This part clamps a hand plane's cutter and must come off without tools. u runs up the bed from the sole, n out of it; millimetres.

- A fixed screw stands at u 61: shank 7.14, head 10.5 across, its underside a 20° cone. It pulls with 550 N, and briefly with 715 N while the clamp closes.
- At the lower end the part presses on a rounded crest, 60 wide, at n 6.5. The crest moves between u 5 and u 9.
- At the upper end it carries a cam, 8 wide, on a cross pin at u 119.5, n 11.5. It also carries a spring strip, 10 wide, riveted underneath at u 92.
- Between them, other parts reach n 6.
- Shavings rise just ahead of the lower end and must slide over it.
- Bare hands touch it daily.

8,000 a year.

A broad nose, a thick middle and a forked end suit a casting. Grey iron is stiff enough and cheap; nickel plating protects it from hands.

The cap is 60 mm wide at the nose and 22 mm at the top, and mostly 8 mm thick. The underside lies at n 7.5, clear of the parts below. A machined strip at n 6.5 starts at u 4, so the crest bears on it over its whole travel. The face curves down to a nose about 1 mm thick, so the shaving slides over.

A keyhole lets the cap off: 12 mm for the head, then a 7.6 mm slot 11 mm along. A shallow cone at the slot's end centres the head and keeps the cap from being dragged away.

Two hollows under the broad part leave a 4 mm skin. A shallow recess keeps the spring strip straight. I estimate 46 MPa at most, near the strip's rivet. Forcing the clamp on an overtight screw can still crack it.

The part in FreeCAD (millimetres):

```python
"""Lever cap."""

import math

import FreeCAD as App
import Part
from FreeCAD import Vector

PIN_D = 3
PIN_SINK = 4
RIVET_D = 3
RIVET_HOLE = 3.1
EDGE_BREAK = 0.4
DRAFT = 1.5
IRON_W = 60
CREST_U = 7
CREST_N = 6.5
CAP_SCREW_U, CAP_TOP, CAP_TOP_W, CAP_UNDER, CAP_FACE, CAP_CORNER_R, CAP_EDGE_R = 61, 126, 22, 7.5, 15.5, 2, 1.2
CAP_NECK = [(60, 30), (92, 12.5)]
CAP_NOSE_U = CREST_U - 3  # past the chipbreaker's crest by 2 of feed and 1 of casting scatter, so the flat bears at every depth
CAP_ARCH = [(56, CAP_FACE), (13, 10.2), (CAP_NOSE_U, 7.7)]  # the face thins to a nose that stays behind the rising shaving
CAP_PAD, CAP_HOLLOW, CAP_WALL = [(CAP_NOSE_U, 5), (12, 5), (20, CAP_UNDER)], (22, 41, 18, 14), 4  # the nose as cast; two hollows in the back: from, to, width, y
CAP_SEAT_D, CAP_SEAT_ANGLE = 9.2, 20  # a shallow cone centres the screw's head, so the iron can't drag the cap off it
KEYHOLE_RUN, KEYHOLE_D, KEYHOLE_W, FORK_U = 11, 12, 7.6, 109
CAM_U = 119.5
CAM_N = 11.5
CAM_PIN_L = 22.3
FORK_W = 8.3
LEAF_RIVET_U = 92
LEAF_STEPS = (87, 97, 118, 125)
RIVET_SINK = 1.8
LEAF_N, LEAF_RECESS_W = 8.1, 10.3  # the recess that keeps the leaf straight

X, Y, Z = Vector(1, 0, 0), Vector(0, 1, 0), Vector(0, 0, 1)


def arc_points(centre, radius, start, end):
    """Start, middle and end of an arc between two unit directions from its centre."""
    middle = (start + end).normalize()
    return [centre + direction * radius for direction in (start, middle, end)]


def outline(arcs):
    """A closed wire through three-point arcs, with lines across the gaps."""
    edges = []
    for arc, following in zip(arcs, arcs[1:] + arcs[:1]):
        edges.append(Part.Arc(*arc).toShape())
        if arc[2].distanceToPoint(following[0]) > 1e-6:
            edges.append(Part.LineSegment(arc[2], following[0]).toShape())
    return Part.Wire(edges)


def slot(start, end, width, depth):
    """A round-ended slot between two centres, going up from the cap's underside."""
    r = width / 2
    wire = outline([
        [Vector(end, -r, CAP_UNDER), Vector(end + r, 0, CAP_UNDER), Vector(end, r, CAP_UNDER)],
        [Vector(start, r, CAP_UNDER), Vector(start - r, 0, CAP_UNDER), Vector(start, -r, CAP_UNDER)],
    ])
    return Part.Face(wire).extrude(Z * depth)


def cap_side(drop=0):
    """The cap seen from the side, as wide as the iron and more; its face may be lowered by drop."""
    arch = [Vector(u, 0, n) for u, n in CAP_ARCH]
    pad = [Vector(u, 0, n) for u, n in CAP_PAD]
    edges = []
    tangent = Vector(-1, 0, 0)
    for start, end in zip(arch, arch[1:]):
        chord = (end - start).normalize()
        lean = tangent + chord
        middle = start + lean * (start.distanceToPoint(end) / lean.dot(lean))
        edges.append(Part.Arc(start, middle, end).toShape())
        tangent = chord * (2 * tangent.dot(chord)) - tangent
    rest = Part.makePolygon(
        [arch[-1]]
        + pad
        + [Vector(CAP_TOP + 1, 0, CAP_UNDER), Vector(CAP_TOP + 1, 0, CAP_FACE), arch[0]]
    )
    face = Part.Face(Part.Wire(edges + rest.Edges))
    return face.translated(Vector(0, -IRON_W, -drop)).extrude(Y * (2 * IRON_W))


def cap_hollows():
    start, end, width, y = CAP_HOLLOW
    sides = [X, Y, X * -1, Y * -1]
    sections = []
    for inset, z in ((0, CAP_UNDER), (2, CAP_UNDER + CAP_WALL)):
        corners = []
        for a, b in zip(sides, sides[1:] + sides[:1]):
            centre = Vector(
                (start + end) / 2 + (a + b).x * ((end - start) / 2 - 6),
                y + (a + b).y * (width / 2 - 6),
                z,
            )
            corners.append(arc_points(centre, 6 - inset, a, b))
        sections.append(outline(corners))
    hollow = Part.makeLoft(sections, True, True)
    return hollow.fuse(hollow.mirror(Vector(0, 0, 0), Y)).common(cap_side(CAP_WALL))


def cap_plan(height):
    """The cap's outline at a height above the foot of its draft."""
    inset = height * math.tan(math.radians(DRAFT))
    z = CAP_PAD[0][1] + height
    r = CAP_CORNER_R
    (wide_u, wide_y), (neck_u, neck_y) = CAP_NECK

    # the bend runs on from the flank and ends at the wide part
    flank = Vector(neck_y - CAP_TOP_W / 2, CAP_TOP - neck_u, 0).normalize()
    chord = Vector(wide_u - neck_u, wide_y - neck_y, 0)
    bend_r = chord.dot(chord) / (2 * chord.dot(flank))
    bend = Vector(neck_u, neck_y, z) + flank * bend_r

    # centres of the rounded corners
    top = Vector(CAP_TOP - r, CAP_TOP_W / 2 - r * (1 - flank.x) / flank.y, z)
    side_y = IRON_W / 2 - r
    reach = math.sqrt((bend_r + r) ** 2 - (bend.y - side_y) ** 2)
    shoulder = Vector(bend.x - reach, side_y, z)
    nose = Vector(CAP_NOSE_U + r, side_y, z)
    turn = (bend - shoulder).normalize()

    arcs = [
        arc_points(top, r - inset, X, flank),
        arc_points(bend, bend_r + inset, flank * -1, turn * -1),
        arc_points(shoulder, r - inset, turn, Y),
        arc_points(nose, r - inset, Y, X * -1),
    ]
    mirrored = [[Vector(p.x, -p.y, p.z) for p in reversed(arc)] for arc in reversed(arcs)]
    return outline(arcs + mirrored)


def cap_casting():
    """The cap before its hollows and holes, with stock under its nose."""
    casting = Part.makeLoft([cap_plan(0), cap_plan(CAP_FACE)], True, True).common(cap_side())
    joints = [u for u, n in CAP_ARCH[:2]]  # the smooth joints across the face stay as they are
    rim = [
        e
        for e in casting.Edges
        if all(v.Z > CAP_UNDER + 0.1 for v in e.Vertexes)
        and not any(all(abs(v.X - u) < 0.01 for v in e.Vertexes) for u in joints)
    ]
    return casting.makeFillet(CAP_EDGE_R, rim)


cap = cap_casting().cut(cap_hollows())

# the nose's bearing strip
cap = cap.cut(
    Part.makeBox(4 * CAP_TOP, 4 * IRON_W, 10, Vector(-2 * CAP_TOP, -2 * IRON_W, CREST_N - 10))
)

# keyhole and fork
cap = cap.cut(slot(CAP_SCREW_U - KEYHOLE_RUN, CAP_SCREW_U, KEYHOLE_W, 10))
cap = cap.cut(
    Part.makeCylinder(KEYHOLE_D / 2, 10, Vector(CAP_SCREW_U - KEYHOLE_RUN, 0, CAP_UNDER))
)
fork = Part.makeBox(30, FORK_W, 10, Vector(FORK_U, -FORK_W / 2, CAP_UNDER))
fork = fork.makeFillet(3, [e for e in fork.Edges if e.BoundBox.ZLength > 9])
cap = cap.cut(fork)
cap = cap.cut(slot(LEAF_STEPS[0], FORK_U, LEAF_RECESS_W, LEAF_N - CAP_UNDER))

# the screw's seat
seat_depth = CAP_SEAT_D / 2 * math.tan(math.radians(CAP_SEAT_ANGLE))
cap = cap.cut(
    Part.makeCone(0, CAP_SEAT_D / 2, seat_depth, Vector(CAP_SCREW_U, 0, CAP_FACE - seat_depth))
)

# the leaf's rivet hole, counterbored
cap = cap.cut(Part.makeCylinder(RIVET_HOLE / 2, CAP_FACE, Vector(LEAF_RIVET_U, 0, 0)))
cap = cap.cut(
    Part.makeCylinder(RIVET_D, RIVET_SINK, Vector(LEAF_RIVET_U, 0, CAP_FACE - RIVET_SINK))
)

# the cam's pin hole, countersunk at both ends
pin_end = CAM_PIN_L / 2 + EDGE_BREAK
sink_r = PIN_SINK / 2 + EDGE_BREAK
cap = cap.cut(Part.makeCylinder(PIN_D / 2, 2 * pin_end, Vector(CAM_U, -pin_end, CAM_N), Y))
for y, inward in ((-pin_end, Y), (pin_end, Y * -1)):
    cap = cap.cut(Part.makeCone(sink_r, 0, sink_r, Vector(CAM_U, y, CAM_N), inward))

result = cap.removeSplitter()
Part.show(result)
```
